Inside a toy's head, one part must close the drive from above and carry what lies over it. Datum: the middle of the 2 mm wheel axle. Two drive motors end 3 mm above it, from 11 to 26 mm behind. A 2 mm countershaft lies 6 mm behind and 6 mm up; a 2.4 mm latch pivot lies 9 mm ahead, level. The release motor, 10 wide, 8 high and 21 long, has its front face 17 mm ahead and its axis 7.5 mm up. It must come down with this part. Above go a 17 x 27 x 7 mm cell on 1 mm foam tape, centred 22.1 mm behind, and a board with its underside 14.5 mm up. An infrared receiver, 5 mm wide, lies over the board from 10.4 to 17.4 mm behind, its back 22.6 mm up, and this part carries it too. It also holds down a slide switch on the left and a charging socket on the right, both 18.5 mm behind and 18 mm from the middle; their tops lie 2.4 mm below the axle and 0.6 mm above it. From 29.7 mm behind, two gussets of the head's base rise past the low deck, 11 to 12.1 mm to each side. Screw posts stand 9.8 mm behind on the middle, 8.6 mm up, and 12.4 mm ahead, 9 mm to each side, 11.5 mm up. A child leaning on the head loads the axle upward with 23 N at 12 mm each side. 200,000 a year.

The heights set the shape: a low deck on the drive motors, 3 mm above the axle, and a high deck on the release motor, 11.5 mm above it. The low one is 1.2 mm thick and the high one 1.8 mm, and a wall joins them. The cell lies on the low deck within a shallow fence. Bosses and rests carry the board.

Ribs come down from the high deck and end in half bores over axle, countershaft and pivot. Closing the cover shuts in all three, and no separate bearing caps are needed.

The leaning child sets the high deck's thickness. The axle lifts it with 46 N between the rear screw, 9.8 mm behind, and the front pair, 12.4 mm ahead: 46 x 9.8 x 12.4 / 22.2 = 252 N mm. The snap windows leave 22.5 mm of its width there, so at the low deck's 1.2 mm it would bend at 6 x 252 / (22.5 x 1.2 x 1.2) = 47 MPa, and ABS yields at about 40. At 1.8 mm the stress is 21 MPa. The deck grows upward and leaves 1.2 mm under the board, where the receiver's leads reach down 1 mm.

The release motor snaps in between two arms, whose barbs reach 0.65 mm under it. An arm 8 mm long and 1.2 mm thick strains by 1.5 x 1.2 x 0.65 / 64 = 1.8 %, which ABS takes for a single fitting. Windows above the barbs let the mould form them without slides.

Three screws from above hold the cover, and its collars locate on the posts.

The model, in build123d:

```python
"""Gear cover. Shuts in the motors, holds the gears' shafts without play, and carries the release motor, the cell and the board. It is screwed down from above. The middle of the wheel axle is at x = 42, y = 0, z = 10; x points ahead and z up."""

import math
from build123d import *

WALL, DRAFT, SHUT_OFF = 1.4, 0.75, 3  # a window's edge leans by the larger angle where the mould's halves shut on each other along it
SLOPE, LEAN = math.tan(math.radians(DRAFT)), math.tan(math.radians(SHUT_OFF))
SCREW, PILOT, SCREW_WAY, SCREW_WELL, BOSS, WELL_BOSS, WELL_FLOOR = 8, 1.6, 2.3, 4.2, 4.2, 6.4, 1.2
PIN = 2
REGISTER, LEAD_IN = 1.2, 0.4  # the screw posts enter the cover's collars by the first; the second is the chamfer at the collars' mouths
HEAD_BELLY = 2.6
FACE_X = 68
HEAD_FLOOR = HEAD_BELLY + WALL
RECEIVER_TOP = 37.4
TONGUE_BRACE_Y = 11
MODULE = 0.5
WORM_TEETH = 18
PINION_TEETH = 12
WHEEL_TEETH = 22
WORM_D = 5
WHEEL_X = 42
TYRE_D = 20
WHEEL_GEAR_Y = 13
WHEEL_Z = TYRE_D / 2
COUNTER_Z = 16
COUNTER_SHAFT = 32
COUNTER_X = WHEEL_X - math.sqrt((MODULE * (PINION_TEETH + WHEEL_TEETH) / 2) ** 2 - (COUNTER_Z - WHEEL_Z) ** 2)
MOTOR_W = 10
MOTOR_H = 8
MOTOR_Z = COUNTER_Z - (MODULE * WORM_TEETH + WORM_D) / 2
HOOK_X = 51
HOOK_Z = 10
CAM_Z = 17.5
RELEASE_X = 59
RELEASE_L = 21
LOW_DECK, HIGH_DECK, STEP_X, COVER_WALL = MOTOR_Z + MOTOR_H / 2, CAM_Z + MOTOR_H / 2, 28.7, 1.2
HIGH_WALL = 1.8  # the high deck is thicker, since the wheels' axle bends it when a child leans on the head
GEAR_SCREWS, SNAP_X = [(32.2, 0, 18.6), (54.4, 9, HIGH_DECK), (54.4, -9, HIGH_DECK)], (41.2, 43.8)
CELL, CELL_X, CELL_TAPE = (17, 27, 7), 19.9, (14, 24, 1)  # a 701725 pouch is 27 long with its protection
BOARD_Z = 24.5
BOARD_T = 1
PORT_X, PORT_Y, PORT_TOP, SWITCH_H = 23.5, 18, 9.6, 3.6
FINGERS = (PORT_X - 4.2, PORT_X + 3)  # they hold the switch and the socket down
BOARD_SCREWS, BOARD_TOP = [(49, 9), (49, -9)], BOARD_Z + BOARD_T
BOARD_BOSS_END = BOARD_TOP - SCREW - 0.5
RECEIVER_POST = (30.3, 2.8)
RECEIVER_BACK = RECEIVER_TOP - 4.8


def both(*solids):
    """The solids and their mirror images."""
    return [*solids, *(solid.mirror(Plane.XZ) for solid in solids)]


def sides(points):
    """The left half of an outline, and its right half."""
    return [*points, *((p[0], -p[1], *p[2:]) for p in reversed(points) if p[1])]


def inset(outline, by):
    corners = [Vector(p) for p in outline]
    edges = list(zip(corners, corners[1:] + corners[:1]))
    turn = math.copysign(1, sum(a.cross(b).Z for a, b in edges))
    inward = [Vector(0, 0, turn).cross(b - a).normalized() for a, b in edges]
    moved = [p + (m + n) * (by / (1 + m.dot(n))) for p, m, n in zip(corners, inward[-1:] + inward, inward)]
    return [(p.X, p.Y) for p in moved]


def tiers(outline, *levels):
    """A solid through the outline, drawn in by so much at each (z, by)."""
    return Solid.make_loft([Wire.make_polygon([(x, y, z) for x, y in inset(outline, by)]) for z, by in levels], ruled=True)


def pad(outline, root, tip, slope=SLOPE):
    """A drafted prism that has the outline at its tip."""
    return tiers(outline, (root, -abs(tip - root) * slope), (tip, 0))


def rib(x0, x1, y0, y1, root, tip, slope=SLOPE):
    return pad([(x0, y0), (x1, y0), (x1, y1), (x0, y1)], root, tip, slope)


def post(x, y, d, root, tip):
    """A drafted boss or core pin, d across at its tip."""
    return Solid.make_cone(d / 2 + abs(tip - root) * SLOPE, d / 2, abs(tip - root), Plane((x, y, root), z_dir=(0, 0, tip - root)))


def rod(a, b, d):
    way = Vector(b) - Vector(a)
    return Solid.make_cylinder(d / 2, way.length, Plane(a, z_dir=way))


def cross_rod(x, z, length, d):
    return rod((x, -length / 2, z), (x, length / 2, z), d)


def across(profile, y0, y1):
    """A side profile of (x, z), drawn across from y0 to y1."""
    return Solid.extrude(Face(Wire.make_polygon([(x, y0, z) for x, z in profile])), (0, y1 - y0, 0))


def spun(profile):
    """A solid about z through (r, z)."""
    points = [(0, 0, profile[0][1]), *((r, 0, z) for r, z in profile), (0, 0, profile[-1][1])]
    return Solid.revolve(Face(Wire.make_polygon(points)), 360, Axis.Z)


def facets(points):
    return ConvexPolyhedron(points, mode=Mode.PRIVATE).solid()


def register(x, y, floor, top):
    """A counterbore with a lead-in, which locates a collar on its screw post."""
    r = BOSS / 2 + 0.08
    return spun([(r, floor), (r + (top - floor) * SLOPE, top - LEAD_IN), (r + LEAD_IN, top), (r + LEAD_IN, top + 0.1)]).moved(Location((x, y, 0)))


def seat(x, z, length, d, mouth=1):
    """A half bore for a cross shaft, which flares toward its mouth: 1 is up, -1 down."""
    flare = [(x + k * (d / 2 + by), z - mouth * depth) for k in (1, -1) for by, depth in ((-0.25, 0.55), (0.3, 0))[::k]]
    return cross_rod(x, z, length, d).fuse(across(flare, -length / 2, length / 2))


def snap_windows():
    """The steel that forms the barbs under the release motor comes down through these."""
    top, under = HIGH_DECK + 2, CAM_Z - MOTOR_H / 2
    return both((rib(*SNAP_X, 3.9, 8, top, under, LEAN) & rib(0, FACE_X, 0, MOTOR_W / 2 + 0.1, top, under)).solid())


back, fence, low, high, under = CELL_X - CELL[0] / 2 - 0.3, CELL[1] / 2 + 0.3, LOW_DECK + COVER_WALL, HIGH_DECK + HIGH_WALL, CAM_Z - MOTOR_H / 2
tape, notch = CELL_X - CELL_TAPE[0] / 2, TONGUE_BRACE_Y - 0.4  # the rear corners leave room for the base's gussets
outline = sides([(STEP_X + 0.5, fence + 1.1), (15, fence + 1.1), (15, fence), (tape, fence), (tape, notch), (back - 1.5, notch)])
(px, py), side = RECEIVER_POST, MOTOR_W / 2 + 0.1
with BuildPart() as part:
    with BuildSketch(Plane.XY.offset(LOW_DECK)):
        Polygon(*outline, align=None)
        with Locations(*[(x + 0.6, 0) for x in FINGERS]):
            Rectangle(2.2, 2 * PORT_Y + 2.6)
    extrude(amount=COVER_WALL)
    with BuildSketch(Plane.XY.offset(low)):
        Polygon(*outline, align=None)
        Polygon(*sides([(STEP_X + 0.5, fence), (back, fence)]), align=None, mode=Mode.SUBTRACT)
    extrude(amount=CELL_TAPE[2] + 0.7)
    with BuildSketch(Plane.XY.offset(HIGH_DECK)):
        Polygon(*sides([(RELEASE_X - 0.5, 6.9), (54.4, 11.6), (45, 11.6), (44.6, 13), (39, 13), (37.3, 17.5), (32.7, 17.5), (STEP_X + 0.6, fence + 1.1)]), align=None)
    extrude(amount=HIGH_WALL)
    add(facets(sides([(STEP_X + x + lean, fence + 1.1 - lean, z) for x in (0, COVER_WALL) for lean, z in ((0, LOW_DECK), (0.15, high))])))
    add([*both(rib(COUNTER_X - 2.2, COUNTER_X + 1.8, 4.6, 6.1, HIGH_DECK, COUNTER_Z), rib(COUNTER_X - 3, COUNTER_X + 1, COUNTER_SHAFT / 2 + 0.25, COUNTER_SHAFT / 2 + 1.3, HIGH_DECK, COUNTER_Z - 2),
               rib(WHEEL_X - 2.1, WHEEL_X + 2.2, WHEEL_GEAR_Y - 1.6, WHEEL_GEAR_Y - 0.35, HIGH_DECK, WHEEL_Z), rib(HOOK_X - 2.3, HOOK_X + 2.3, MOTOR_W / 2 + 0.25, 6.4, HIGH_DECK, HOOK_Z)),
         *(post(x, y, WELL_BOSS - 0.2, HIGH_DECK, z - REGISTER).fuse(rod((x, y, HIGH_DECK), (x, y, high), WELL_BOSS - 0.2)) for x, y, z in GEAR_SCREWS),
         *(rib(x, x + 1.2, k * PORT_Y - 1.1, k * PORT_Y + 1.1, LOW_DECK, z) for x in FINGERS for k, z in ((1, HEAD_FLOOR + SWITCH_H), (-1, PORT_TOP + 1)))])
    # two snap arms and an end stop hold the release motor, so that it comes down with the cover onto the sprung hook
    with BuildSketch(Plane.YZ.offset(SNAP_X[0] - 1)):
        Polygon((side + 0.1, HIGH_DECK), (side, under), (side - 0.75, under), (side - 0.75, under - 0.3), (side + 0.3, under - 1.5), (side + 1.1, under - 1.5), (side + 1.3, HIGH_DECK), align=None)
    arm = extrude(amount=SNAP_X[1] - SNAP_X[0] + 2, mode=Mode.PRIVATE)
    add(both((arm & rib(SNAP_X[0] + 1.5 * LEAN, SNAP_X[1] - 1.5 * LEAN, 0, 8, HIGH_DECK, under - 1.5, LEAN)).solid()))
    add(rib(RELEASE_X - RELEASE_L - 1.4, RELEASE_X - RELEASE_L - 0.15, -2.5, 2.5, HIGH_DECK, HIGH_DECK - 3))
    # bosses and rests for the board, and two posts that carry the receiver
    bx, by = BOARD_SCREWS[0]
    add([*both(rod((bx, by, HIGH_DECK), (bx, by, BOARD_Z), BOSS), post(bx, by, BOSS - 0.1, HIGH_DECK, BOARD_BOSS_END), rib(bx - 0.2, bx + 1.3, by - 3, by - 1.2, HIGH_DECK, BOARD_BOSS_END + 0.5)),
         *both(rib(back - 1.35, back - 0.15, 7, notch - 0.2, low, BOARD_Z), rib(STEP_X + 0.3, STEP_X + 1.5, 7, 11, high, BOARD_Z), post(px, py, 2, high, RECEIVER_BACK + 1.6))])
    add([seat(COUNTER_X, COUNTER_Z, 20, PIN, -1), seat(WHEEL_X, WHEEL_Z, 30, PIN, -1), seat(HOOK_X, HOOK_Z, 14, 2.6, -1), *snap_windows(), rib(px - 2, px + 2, -2.6, 2.6, RECEIVER_BACK + 2, RECEIVER_BACK),
         *(hole for x, y, z in GEAR_SCREWS for hole in (register(x, y, 0, REGISTER).mirror(Plane.XY).moved(Location((0, 0, z))), rod((x, y, z), (x, y, high), SCREW_WAY), post(x, y, SCREW_WELL, high + 0.1, z + WELL_FLOOR))),
         *(post(x, y, PILOT - 0.08, BOARD_Z, BOARD_BOSS_END) for x, y in BOARD_SCREWS)], mode=Mode.SUBTRACT)

result = part.part
```
